Front half of the case of a 22 mm geared motor. Distances run forward from the seam with the rear half.
- Rear half: steel cup, 22 mm outside, 21 mm bore, butted at 0 and joined for good.
- Ring gear: 20.9 mm across, front end at 8.1. Its key, 3 mm wide, reaches out to the 22 mm diameter from 0.4 to 4.1, opposite the terminals. It brings 0.17 N m.
- Spring washer, 17 × 20 mm, between ring gear and shell: 0.8 mm high when it gives 20 N.
- Flange: steel, rear face at 9.4, joined for good. Two studs, 1.6 mm across and 0.4 high, 15 mm apart, on a line 45 degrees anticlockwise from the terminals, seen from the front.
- Output bush: 7 mm across, reaches back to 9.1.
- Terminal post: 7.4 mm wide up to 2.4, with a key 11.4 mm wide up to 0.7.
- Indoor air, at times damp.
- 200,000 a year.

The shell is joined for good to two steel neighbours and holds a spring load, so it is a cup drawn from 0.5 mm DC01, which welds to both, and nickel plated against damp. With its outer face at 9.4 mm, that sheet leaves exactly 0.8 mm for the spring washer. The outer corner is R1, so the inner one is R0.5 and the floor stays flat out to 20 mm, the washer's own diameter.

The ring gear's torque gives 0.17/0.0107 = 16 N at the key. A notch 3.05 mm wide and 4.5 mm deep, open at the rim, takes it on the edge of the sheet and lets the gear slide in.

On the other side a stepped notch clears the terminals: 11.8 mm wide for 1 mm, then 7.5 mm wide down to 2.7 mm. The narrow part leaves 0.05 mm a side, so it also sets the motor's angle.

The floor has an 8 mm hole round the bush and two of 1.65 mm that place the flange for welding.

The model, in build123d:

```python
"""Gear shell, turned over: Z = 0 is its front face, the seam lies at Z = 9.4, and the terminals are toward +Y."""

from build123d import *

SHEET = 0.5
CASE_D = 22
CASE_R = CASE_D / 2
CASE_LENGTH = 18.8
SEAM = CASE_LENGTH / 2  # the cups butt here, and are welded
CUP_CORNER, CUP_EDGE = 1, 0.1
SHELL_HOLE = 8
KEY_WINDOW = (11.8, 2)  # along and across the seam
POST_WINDOW = (7.5, 5.4)  # its flanks set the motor's angle
SPLINE_WINDOW = (3.05, 9)  # in the underside of the shell, for the ring gear's spline
WINDOW_CORNER = 0.4
EAR_ANGLE = 135
STUD_R = 7.5
STUD_D = 1.6
ON_BASE = (Align.CENTER, Align.CENTER, Align.MIN)
FACING_UP = Plane(origin=(0, 0, 0), x_dir=(1, 0, 0), z_dir=(0, 1, 0))


def drawn_cup(hole):
    """Both cups are notched at the rim for the terminals' post and its key."""
    with BuildPart() as cup:
        Cylinder(CASE_R, SEAM, align=ON_BASE)
        fillet(cup.faces().sort_by(Axis.Z)[0].edges(), CUP_CORNER)
        offset(amount=-SHEET, openings=cup.faces().sort_by(Axis.Z)[-1])
        chamfer(cup.faces().sort_by(Axis.Z)[-1].edges(), CUP_EDGE)
        with BuildSketch(FACING_UP.offset(CASE_R / 2)):
            with Locations((0, -SEAM)):
                RectangleRounded(*KEY_WINDOW, WINDOW_CORNER)
                RectangleRounded(*POST_WINDOW, WINDOW_CORNER)
        extrude(amount=CASE_R, mode=Mode.SUBTRACT)
        Cylinder(hole / 2, SHEET, align=ON_BASE, mode=Mode.SUBTRACT)
    return cup.part


cup = drawn_cup(SHELL_HOLE)
with BuildPart() as shell:
    add(cup)
    with PolarLocations(STUD_R, 2, 180 - EAR_ANGLE):  # for the flange's studs
        Hole(STUD_D / 2 + 0.025, SHEET)
    with BuildSketch(FACING_UP):
        with Locations((0, -SEAM)):
            RectangleRounded(*SPLINE_WINDOW, WINDOW_CORNER)
    extrude(amount=-CASE_D, mode=Mode.SUBTRACT)

result = shell.part
```
